- Job: hold the fixed shaft of an overhung roller that carries a rubber track's upper run. Two per machine, 120 a year.
- Datum: the side frame's flat top and the track's middle plane. The part is welded to that top, whose inboard edge starts to round off at 111.
- Shaft: 34.97 mm diameter, across the frame, axis 95 above the top. A shield on the shaft bears against this part's outboard face, 78 inboard of the middle plane. The shaft's end is 123 inboard.
- A 10 × 60 spring pin, running fore and aft, keeps the shaft from turning or sliding.
- Load: about 5 kN down in the middle plane, when a stone tightens the track.
- The track's rubber passes 58 above the shaft's axis.
- Mud falls on it constantly.

The roller hangs to one side, so the bore has to resist tilting. The load's lever to the middle of a 40 mm plate is 98 mm, which makes 0.49 kN m. Over 40 mm of a 35 mm bore the edge pressure is about 56 MPa. A 20 mm plate against the same shield would see about three and a half times that.

The part is therefore plasma-cut from 40 mm S355, then bored and cross-drilled. The bore has a 1 mm lead-in on the side where the shaft enters.

A 32 mm radius round the bore leaves 26 mm to the track. It also makes the lug 65 mm wide at the axis, so the 60 mm pin lies wholly inside.

The sides run tangent from that round to a foot 100 mm long. At the weld the section bends at 18 MPa. The foot's last 7 mm lie over the frame's bend, where the gap is about 1 mm and the weld fills it.

The model, in CadQuery:

```python
"""Carrier lug.

The origin is on the shaft's axis, at the lug's inboard face: x runs fore and aft, y up, z outboard.
The side frame's top lies at y = -95, the track's middle plane at z = 118.
"""

import math
import cadquery as cq

CARRIER_Z = 512
ROLLER = dict(pin=10)
LEAD_IN = 1
STUB_D = 35
FRAME_TOP = 417
LUG_T = 40
LUG_R = 32
LUG_HALF = 50


def polar(radius, degrees):
    return radius * math.cos(math.radians(degrees)), radius * math.sin(math.radians(degrees))


foot = FRAME_TOP - CARRIER_Z
x, y = polar(LUG_R, math.degrees(math.atan2(foot, LUG_HALF) + math.acos(LUG_R / math.hypot(LUG_HALF, foot))))
lug = (
    cq.Workplane("XY")
    .moveTo(-x, y)
    .lineTo(-LUG_HALF, foot)
    .lineTo(LUG_HALF, foot)
    .lineTo(x, y)
    .threePointArc((0, LUG_R), (-x, y))
    .close()
    .extrude(LUG_T)
    .faces(">Z")
    .workplane(origin=(0, 0, LUG_T))
    .cskHole(STUB_D, STUB_D + 2 * LEAD_IN, 90)
)
pin = (
    cq.Workplane("YZ", origin=(0, 0, LUG_T / 2))
    .circle(ROLLER["pin"] / 2)
    .extrude(LUG_HALF, both=True)
)

result = lug.cut(pin)
```
